Upper shell of a small bench centrifuge, enclosing mains parts. Datum: rotor axis, bench at z 0, front at −y; mm.

- Lid: 2 mm rim, radius 74.1 in front, y 69.6 behind, landing on an arc through z 28.5, 46 and 38 at y −74, 0 and 68.
- Hinge: 3 mm pin at y 73, z 43; lid knuckles reach x ±22. A forced lid loads the pin, and stops at y 80, z 39.7, with 209 N. A lid spring round the pin, 8.3 wide, rests its 9.5 mm legs in the deck's back.
- Latch: half-round hooks, radius 4.7, at x ±19, z 33.8; plunger 5.5 x 3.9 at z 36; button 31 x 7 at z 18.5. Their yoke rests with its front at y −61 and slides back 3.3 mm, guided by a shelf 39.2 wide with its top at z 41. Two springs, 5.5 x 16, push it forward from y −43, at x ±24, z 36.
- Drive: four rubber mounts at (±29, ±14), bore 5.8, seated at z 46.6. Its 34 x 18 bracket rises through the deck, under a rubber cover of 44.4 bore.
- Base: screwed at (±34, −50) and (±34, 52), meeting at z 44.
- Rear: rocker 19.4 x 13 at x −12, cord bush 10 x 9 at x 14; z 20, wall 1.8.
- Spills drain below.
- 20,000 a year.

So many interfaces in one shell call for injection moulding, and the mains inside for flame-retardant ABS. Walls are 2 mm.

The lid's rim drops into a groove between an outer skirt and a raised deck. The hooks and plunger pass the deck's wall. Their windows run in line through the skirt as well, so one front slide forms both.

Each drive post has a 7.2 mm shoulder at z 46.6 and a 5.8 mm tip, which centres the rubber mount. The opening for the bracket is 42 mm wide. Its collar stands 3.8 mm above the well's floor and the deck only 3 mm, so a full well spills outward, not on to the motor. Three pipes of 3.4 mm bore drain the groove, down to a puddle about 2 mm deep in front.

The hinge lugs are 5 mm thick. Half of 209 N on 5 x 3 mm is 7 MPa, which ABS bears. The rear wall is thinned to 1.8 mm where the rocker and bush snap in.

The part in CadQuery (millimetres):

```python
"""Housing."""

import math
import cadquery as cq

SIDES = (-1, 1)


def sin(angle):
    return math.sin(math.radians(angle))


def cos(angle):
    return math.cos(math.radians(angle))


def tan(angle):
    return math.tan(math.radians(angle))


WALL, RIB, PLAY, DRAFT = 2, 1.3, 0.25, 0.6
FOOT_H = 4
SKIRT, SKIRT_DRAFT = (80.5, 78.8), 4
FLANK_OFFSET, TAPER_ANGLE, CORNER_R = 16, 42, 20  # the flanks' arcs are centred beyond the axis; straight runs lead on to the back
FACET_X, FACET_R = 78.2, 110  # the flattened grips on both sides
SEAT_Z = 28.5
RIM_ARC = [(-78, 40.5), (0, 49), (68, 42.5)]  # (y, z) along the top of the skirt
SEAT_ARC = [(-74, SEAT_Z), (0, 46), (68, 38)]  # (y, z) along the groove's floor, where the lid lands
GROOVE, GROOVE_TOP = (75.7, 74.2), 51
DECK, DECK_Z = (69.5, 64), 59
SHOULDER = [(DECK_Z, 58, 0), (57.5, 64, 1), (54.5, 69.5, 3), (49, 75.5, 6), (39, 81, 8.5), (24, 85, 9)]  # z, radius, y of the centre
WELL_R, WELL_TOP_R, WELL_Z = 39, 43, 56
OPENING_R, COLLAR_R, COLLAR_H = 21, 22.5, 3.8  # a collar under the motor cover, higher than the well can fill
DRAINS, DRAIN_D, DRAIN_BORE = [(-20, -69), (20, -69), (3, 69)], 6.2, 3.4  # pipes lead spills from the groove's low places out through the base
HOOK_X, HOOK_R, WINDOW_Z = 19, 5, 33.8  # the two half-round windows
WINDOW_W, WINDOW_H = 6, 4.4  # the middle window
BUTTON_W, BUTTON_H, BUTTON_R, BUTTON_Z = 31, 7, 2, 18.5
CASE_SCREWS, CASE_SCREW_Z = [(-34, -50), (34, -50), (-34, 52), (34, 52)], 44
BOSS_D = 6.2
SCREW_L = 9.5
PILOT_D = 2.2
ROCKER_X, CORD_X, PANEL_Z, PANEL_T = -12, 14, 20, 1.8  # on the back
HINGE_Y = 73
HINGE_Z = 43
KNUCKLE_R = 3.1
KNUCKLE_L = 11
LUG_X, LUG_T, LUG_BORE = 24.7, 5, 3.1
KNUCKLE_X = LUG_X - (LUG_T + KNUCKLE_L) / 2 - PLAY
PIN_L = 57
COIL_R, COIL_WIRE, COIL_PITCH, COIL_TURNS, COIL_LEG = 2.5, 1.2, 1.3, 5, 9.5  # lid spring
LEG_SWING = 10  # its upper leg swings so far each side of level: it lifts the lid ajar and then lands in its pocket
COIL_ANGLE = 360 * COIL_TURNS + 180 - LEG_SWING
COIL_L, COIL_OUT = COIL_PITCH * COIL_ANGLE / 360, COIL_R + COIL_WIRE / 2
POCKET_W, POCKET_H = COIL_L + COIL_WIRE + 2 * PLAY, COIL_OUT * (1 + cos(LEG_SWING)) + COIL_LEG * sin(LEG_SWING)
STOP_Y = 80
STOP_T = 3
STOP_H = 10
HEEL_DIP = 1.5
STOP_Z = HINGE_Z - KNUCKLE_R - (STOP_Y - HINGE_Y) * tan(HEEL_DIP)
HEEL_X = [side * KNUCKLE_X + end * (KNUCKLE_L / 2 - 2) for side in SIDES for end in SIDES]
YOKE_Y = -61
YOKE_TOP = 41
SHELF_W = 39.2
SHELF_L = 23
PLUNGER_Z = WINDOW_Z + WINDOW_H / 2
SPRING_X = 24
SPRING_Z = PLUNGER_Z
SPRING_D = 5.5
SPRING_L = 16
CHANNEL_W = SPRING_D + 0.8
CHANNEL_T = 1
CHANNEL_Z = SPRING_Z - 3.5
MOTOR_Z = 62.5
LEG_H = 12.5
MOUNT_X = 29
MOUNT_Y = 14
MOUNT_POST_D = 7.2
MOUNT_TIP_D = 5.8
ISOLATOR_DEPTH = 3.4
ISOLATOR_HUB = 2.4
ISOLATOR_SQUEEZE = 0.3
FLANGE_Z = MOTOR_Z - LEG_H
MOUNT_SHOULDER = FLANGE_Z - ISOLATOR_DEPTH
MOUNT_END = MOUNT_SHOULDER - ISOLATOR_HUB + ISOLATOR_SQUEEZE
MOUNTS = [(i * MOUNT_X, j * MOUNT_Y) for i in SIDES for j in SIDES]
HINGE = (0, HINGE_Y, HINGE_Z)
BACK = cq.Location((0, SKIRT[1] - (PANEL_Z - FOOT_H) * tan(SKIRT_DRAFT), PANEL_Z), (SKIRT_DRAFT - 90, 0, 0)) * cq.Location((0, 0, PANEL_T - WALL))  # z points out of the back's sunk panel


def plan(size, inset=0):
    """The outline seen from above: a round front, flatter flanks, straight runs and a straight back."""
    r, back = size[0] - inset, size[1] - inset
    flank_r = r + FLANK_OFFSET
    turn = math.degrees(math.acos((r + FLANK_OFFSET * sin(TAPER_ANGLE)) / flank_r))
    end = 90 - TAPER_ANGLE - turn
    corner_x, corner_y = flank_r * cos(end) - FLANK_OFFSET, flank_r * sin(end)
    mid_x, mid_y = flank_r * cos(end / 2) - FLANK_OFFSET, flank_r * sin(end / 2)
    x = (r - back * cos(TAPER_ANGLE)) / sin(TAPER_ANGLE)
    outline = (
        cq.Workplane("XY")
        .moveTo(-r, 0)
        .threePointArc((0, -r), (r, 0))
        .threePointArc((mid_x, mid_y), (corner_x, corner_y))
        .lineTo(x, back)
        .lineTo(-x, back)
        .lineTo(-corner_x, corner_y)
        .threePointArc((-mid_x, mid_y), (-r, 0))
        .close()
    )
    return (
        cq.Sketch()
        .face(outline.val())
        .vertices(cq.selectors.BoxSelector((-100, 1, -1), (100, 100, 1)))
        .fillet(CORNER_R - inset)
    )


def prism(outline, z, height, draft):
    """A symmetric outline at z, narrowing up or down from there."""
    body = cq.Workplane("XY").placeSketch(outline).extrude(abs(height), taper=draft)
    if height < 0:
        body = body.rotate((0, 0, 0), (0, 1, 0), 180)
    return body.translate((0, 0, z))


def under(arc, drop=0):
    """All that lies below an arc seen from the side."""
    circle = cq.Edge.makeThreePointArc(*[cq.Vector(0, y, z) for y, z in arc])
    centre = circle.arcCenter()
    return cq.Workplane("YZ").moveTo(centre.y, centre.z).circle(circle.radius() - drop).extrude(150, both=True)


def cone(r1, r2, height):
    return cq.Workplane(obj=cq.Solid.makeCone(r1, r2, height))


def post(d, height):
    """A drafted boss or core pin, d across at its tip on z = 0; its root lies at z = height."""
    root_r = d / 2 + abs(height) * tan(DRAFT)
    return cq.Workplane(
        obj=cq.Solid.makeCone(d / 2, root_r, abs(height), cq.Vector(0, 0, 0), cq.Vector(0, 0, math.copysign(1, height)))
    )


def rib(length, width, height):
    """A drafted rib, length by width at its tip on z = 0; its root lies at z = height."""
    lean = abs(height) * tan(DRAFT)
    return (
        cq.Workplane("XY")
        .wedge(
            length + 2 * lean, abs(height), width + 2 * lean,
            lean, lean, length + lean, width + lean,
            centered=(True, False, True),
        )
        .rotate((0, 0, 0), (1, 0, 0), -math.copysign(90, height))
        .translate((0, 0, height))
    )


def at(places, body):
    """Copies of a body, one at each place."""
    return cq.Workplane("XY").pushPoints(places).eachpoint(lambda place: body.val().moved(place))


def skirt(inset):
    body = prism(plan(SKIRT, inset), FOOT_H, GROOVE_TOP, SKIRT_DRAFT)
    for side in SIDES:
        facet = cone(FACET_R - inset, FACET_R - inset - 0.8, DECK_Z).rotate((0, 0, 0), (0, 0, 1), 90)
        body = body.intersect(facet.translate((side * (FACET_X - FACET_R), 0, FOOT_H - 1)))
    return body


def deck(inset):
    rings = [
        cq.Wire.makeCircle(r - 0.8 * inset, cq.Vector(0, y, z - inset), cq.Vector(0, 0, 1))
        for z, r, y in SHOULDER
    ]
    well = cone(WELL_R + inset / 3, 2 * WELL_TOP_R - WELL_R + inset / 3, 2 * (DECK_Z - WELL_Z))
    return (
        cq.Workplane(obj=cq.Solid.makeLoft(rings))
        .intersect(prism(plan(DECK, inset), SEAT_Z - 4, DECK_Z, DRAFT))
        .cut(well.translate((0, 0, WELL_Z - inset)))
    )


def housing_room(inset):
    return skirt(inset).intersect(under(SEAT_ARC, inset)).union(deck(inset))


def front_openings(reach=30):
    """Three windows in line through skirt and deck wall, and the button's opening."""
    front = cq.Workplane("XZ", origin=(0, YOKE_Y, 0))
    button = (
        front.moveTo(0, BUTTON_Z)
        .rect(BUTTON_W + 2 * PLAY, BUTTON_H + 2 * PLAY)
        .extrude(reach)
        .edges("|Y")
        .fillet(BUTTON_R + PLAY)
    )
    openings = button.union(
        cq.Workplane("XZ", origin=(0, YOKE_Y, 0))
        .moveTo(0, WINDOW_Z + WINDOW_H / 2)
        .rect(WINDOW_W, WINDOW_H)
        .extrude(reach)
    )
    for side in SIDES:
        x = side * HOOK_X
        openings = openings.union(
            cq.Workplane("XZ", origin=(0, YOKE_Y, 0))
            .moveTo(x + HOOK_R, WINDOW_Z)
            .threePointArc((x, WINDOW_Z + HOOK_R), (x - HOOK_R, WINDOW_Z))
            .close()
            .extrude(reach)
        )
    return openings


def back_openings(reach=10):
    z = PANEL_Z - WALL / 2 * tan(SKIRT_DRAFT)
    flat = math.sqrt(5**2 - 4.5**2)
    cord = (  # takes a strain relief bush, hole 10 x 9
        cq.Workplane("XZ", origin=(CORD_X, HINGE_Y, z))
        .moveTo(flat, -4.5)
        .threePointArc((5, 0), (flat, 4.5))
        .lineTo(-flat, 4.5)
        .threePointArc((-5, 0), (-flat, -4.5))
        .close()
        .extrude(-reach)
    )
    rocker = cq.Workplane("XZ", origin=(ROCKER_X, HINGE_Y, z)).rect(19.4, 13).extrude(-reach)  # takes a 21 x 15 rocker switch
    panel = cq.Workplane("XY").box(47, 17, WALL, centered=(True, True, False))  # thins the wall to what the bush snaps into
    return cord.union(rocker).union(at([BACK], panel))


def hinge_eye(length, *web):
    """A hinge eye along x with drafted ends, on a web whose lower corners are (y, z)."""
    return (
        cq.Workplane("YZ")
        .moveTo(KNUCKLE_R, 0)
        .threePointArc((0, KNUCKLE_R), (-KNUCKLE_R, 0))
        .lineTo(*web[0])
        .lineTo(*web[1])
        .close()
        .extrude(length, both=True)
        .intersect(rib(length - 0.1, 12, -12).translate((0, 0, KNUCKLE_R + 1)))
    )


def spring_pocket(reach=4):
    """Holds both legs of the lid spring, in the deck's back."""
    place = cq.Location((0, DECK[1] - 1.2, HINGE_Z - COIL_OUT + POCKET_H / 2), (-90, 0, 0))
    return at([place], rib(POCKET_W, POCKET_H, reach))


# the hollow, less all that hangs in it
room = (
    housing_room(WALL)
    .cut(at([(x, y, CASE_SCREW_Z) for x, y in CASE_SCREWS], post(BOSS_D, DECK_Z - CASE_SCREW_Z)))
    .cut(at([(x, y, MOUNT_END) for x, y in MOUNTS], post(MOUNT_TIP_D, DECK_Z - MOUNT_END)))
    .cut(at([(x, y, MOUNT_SHOULDER) for x, y in MOUNTS], post(MOUNT_POST_D, DECK_Z - MOUNT_SHOULDER)))
)
for x, y in DRAINS:
    room = room.cut(post(DRAIN_D, HINGE_Z).translate((x, y, FOOT_H)).intersect(under(SEAT_ARC)))
# hold the latch's shelf down
room = room.cut(
    at(
        [(side * (SHELF_W / 2 - 3.3), YOKE_Y + SHELF_L - 1, YOKE_TOP + 0.1) for side in SIDES],
        rib(CHANNEL_T, 8, DECK_Z - YOKE_TOP),
    )
)
# the latch's front stops
room = room.cut(at([(side * 10, YOKE_Y - 4.04, YOKE_TOP - 3) for side in SIDES], rib(RIB, 8, 22)))
# a channel seats each latch spring and guides the shelf's edge
channel_y = YOKE_Y + WALL + SPRING_L + CHANNEL_T / 2 + 0.04
room = room.cut(
    at(
        [(side * SPRING_X, channel_y, CHANNEL_Z) for side in SIDES],
        rib(CHANNEL_W + CHANNEL_T, CHANNEL_T, DECK_Z - CHANNEL_Z),
    )
).cut(
    at(
        [
            (side * SPRING_X + edge * (CHANNEL_W + CHANNEL_T) / 2, channel_y - 1, CHANNEL_Z)
            for side in SIDES
            for edge in SIDES
        ],
        rib(CHANNEL_T, 8, DECK_Z - CHANNEL_Z),
    )
)
room = room.union(
    at(
        [(x, y, CASE_SCREW_Z + 11) for x, y in CASE_SCREWS] + [(x, y, MOUNT_END + SCREW_L) for x, y in MOUNTS],
        post(PILOT_D, -12),
    )
)

housing = (
    skirt(0)
    .intersect(under(RIM_ARC))
    .cut(prism(plan(GROOVE), GROOVE_TOP, -27, 1).cut(under(SEAT_ARC)))
)
# the rim is low behind the hinge
housing = housing.cut(rib(150, 18, 10).translate((0, HINGE_Y + 5, STOP_Z - 0.4)))
housing = housing.union(
    at(
        [cq.Location((x, STOP_Y, STOP_Z - STOP_H / 2), (90, 0, 0)) for x in HEEL_X],
        rib(STOP_T, STOP_H, STOP_Y - GROOVE[1] - 1),
    )
)
housing = housing.union(deck(0))
housing = housing.union(
    at(
        [(side * LUG_X, HINGE_Y, HINGE_Z) for side in SIDES],
        hinge_eye(LUG_T, (-KNUCKLE_R - 0.13, -7.5), (KNUCKLE_R + 0.13, -7.5)),
    )
)
# frames the lid spring's pocket
housing = housing.union(
    rib(POCKET_W + 2 * RIB, 4, -12).translate((0, DECK[1] - 0.4, HINGE_Z - COIL_OUT + POCKET_H + RIB))
)
housing = housing.cut(room)
housing = housing.union(post(2 * COLLAR_R, -COLLAR_H - 1).translate((0, 0, WELL_Z + COLLAR_H)))
housing = housing.cut(post(2 * OPENING_R, -COLLAR_H - 2 * WALL).translate((0, 0, WELL_Z + COLLAR_H)))
housing = housing.cut(at([(x, y, HINGE_Z - 4) for x, y in DRAINS], post(DRAIN_BORE, -HINGE_Z)))
housing = housing.cut(front_openings()).cut(back_openings()).cut(spring_pocket())
housing = housing.cut(cq.Workplane("YZ", origin=HINGE).circle(LUG_BORE / 2).extrude(PIN_L / 2, both=True))

result = housing
```
